The top cover of our brewer's head has screws only at the rear. Its front must be held down too, with nothing showing on top. Two of these parts do that, one at each side: 4,000 a year.

Datum: the cover's underside, and the front edge of the flange on the head's side wall. The flange is 1.2 mm thick, lies against the cover's underside, and reaches 10 mm in from the wall's outer face. The wall is 1.2 mm thick as well.

The fitter sets the cover on tilted by 3.5° and slides it back 8 mm. The part is carried by the cover, which is 1.5 mm 304 sheet, and has to engage the flange in that movement. A sponge seal then lifts the cover with 40 N at each part.

There is 18 mm of room in front of the flange's edge and 7 mm behind it.

A small bent strip is enough: a flat foot spot welded under the cover, and a nose that slopes down and runs under the flange. It is 1.5 mm 304 like the cover, laser cut and given one bend.

The nose slopes at 25°, which leads it in while the cover is still tilted. The bend is placed so that the nose's upper face is 1.5 mm below the cover at the flange's edge. That is the flange's 1.2 mm and 0.3 mm of play.

The nose is 10 mm long and reaches 5.8 mm past the flange's edge, less than the 8 mm slide, so it can get in. The foot is 14 mm long.

The strip is 16 mm wide. With 40 N at the very tip, 9 mm from the bend, the stress is 40 × 9 / 6 = 60 MPa.

The part in CadQuery (millimetres):

```python
"""Cover hook."""

from math import cos, radians, sin, tan
import cadquery as cq

T = 1.2
HEAVY_T = 1.5
HOOK_W = 16
HOOK_FOOT = 14
HOOK_NOSE = 10
HOOK_ANGLE = 25
HOOK_PLAY = 0.3

angle = radians(HOOK_ANGLE)
knee = -(T + HOOK_PLAY) / tan(angle)
inner_knee = knee - HEAVY_T * tan(angle / 2)
nose = (knee + HOOK_NOSE * cos(angle), -HOOK_NOSE * sin(angle))

hook = (
    cq.Workplane("YZ")
    .polyline([
        nose,
        (knee, 0),
        (knee - HOOK_FOOT, 0),
        (knee - HOOK_FOOT, -HEAVY_T),
        (inner_knee, -HEAVY_T),
        (nose[0] - HEAVY_T * sin(angle), nose[1] - HEAVY_T * cos(angle)),
    ])
    .close()
    .extrude(HOOK_W / 2, both=True)
    .edges(cq.selectors.NearestToPointSelector((0, knee, 0)))
    .fillet(2 * HEAVY_T)
    .edges(cq.selectors.NearestToPointSelector((0, inner_knee, -HEAVY_T)))
    .fillet(HEAVY_T)
)

result = hook
```
